In a four-stage servo train this wheel takes 76 mN m at stall and up to 1,150 rpm from a steel pinion of 12 teeth, module 0.3, shifted +0.3, at 8.7 mm centres, geared 3.83:1. Take z = 0 at the lower end of the wheel's own steel pinion, whose splined end (13 teeth, module 0.3, shifted +0.4, turned to 4.12 mm) fills the wheel up to z = 3.8 mm; the driving teeth lie lower, from z = −1.6 to 1.0, while a fixed support reaches 4.0 mm from the axis and up to z = −0.1. Above z = 1.05 another gear leaves only 5.7 mm of radius; the grease is shared, and 20,000 are made a year.

The driving teeth sit beside the fixed support, so a flat wheel resting above it would miss most of them. I let the rim hang 1.3 mm below z = 0, round an 8.6 mm recess that clears the support by 0.3 mm. The 2 mm face then runs from z = −1.3 to 0.7, wholly within the driving teeth.

At stall the tooth force is 76 / 6.9 = 11 N. Acetal teeth of this size would bend at about 55 MPa, too near yield for repeated stalls. Brass carries it and cuts faster than steel. It is turned, broached for the splines and hobbed with 46 teeth, shifted −0.3.

A 10 mm hub rises to z = 3.8 and holds the pinion square over its full splined length; its 5 mm radius stays clear of the neighbouring gear. The hole is 4.1 mm over the splines, only 0.02 mm tight, because a hard press would close the pinion's bore.

The model, in CadQuery:

```python
"""Second wheel."""

from math import acos, cos, pi, radians, sin, tan
import cadquery as cq


class Gear:
    def __init__(self, module, teeth, shift, thin):
        self.module = module
        self.teeth = teeth
        self.shift = shift
        self.thin = thin

    @property
    def pitch_d(self):
        return self.module * self.teeth

    @property
    def tip_d(self):
        return self.pitch_d + 2 * self.module * (1 + self.shift)

    @property
    def root_d(self):
        return self.pitch_d - 2 * self.module * (1.25 - self.shift)


second_wheel = Gear(0.3, 46, -0.3, 0.05)
second_pinion = Gear(0.3, 13, 0.4, 0.01)
pressure_angle = 20
second_face = 2
second_hub_d = 10
second_hub_h = 3.8
second_drop, second_recess_d = 1.3, 8.6  # its rim hangs down round the fixed support
second_spigot = 4.1


def disc(z, d, height):
    return cq.Workplane("XY", origin=(0, 0, z)).circle(d / 2).extrude(height)


def toothed(gear, z=0.0, tip_d=None):
    """Involute teeth, one of them on +x; tip_d cuts them short."""
    alpha, tip, root = radians(pressure_angle), (tip_d or gear.tip_d) / 2, gear.root_d / 2
    base = gear.pitch_d / 2 * cos(alpha)
    thickness = gear.module * (pi / 2 + 2 * gear.shift * tan(alpha)) - gear.thin
    pitch = 2 * pi / gear.teeth

    def polar(r, angle):
        return r * cos(angle), r * sin(angle)

    def flank(r, side, k):
        roll = acos(min(base / r, 1))
        angle = side * (thickness / gear.pitch_d + tan(alpha) - alpha - tan(roll) + roll)
        return polar(r, angle + k * pitch)

    start = max(base, root)
    middle = (start + tip) / 2
    outline = cq.Workplane("XY", origin=(0, 0, z)).moveTo(*flank(root, -1, 0))
    for k in range(gear.teeth):
        if start > root:
            outline = outline.lineTo(*flank(start, -1, k))
        outline = (
            outline.threePointArc(flank(middle, -1, k), flank(tip, -1, k))
            .threePointArc(polar(tip, k * pitch), flank(tip, 1, k))
            .threePointArc(flank(middle, 1, k), flank(start, 1, k))
        )
        if start > root:
            outline = outline.lineTo(*flank(root, 1, k))
        outline = outline.threePointArc(polar(root, (k + 0.5) * pitch), flank(root, -1, k + 1))
    return outline.close()


result = (
    toothed(second_wheel, -second_drop)
    .extrude(second_face)
    .union(disc(second_face - second_drop, second_hub_d, second_hub_h - second_face + second_drop))
    .cut(disc(-second_drop, second_recess_d, second_drop))
    .cut(toothed(second_pinion, tip_d=second_spigot).extrude(second_hub_h))
)
```
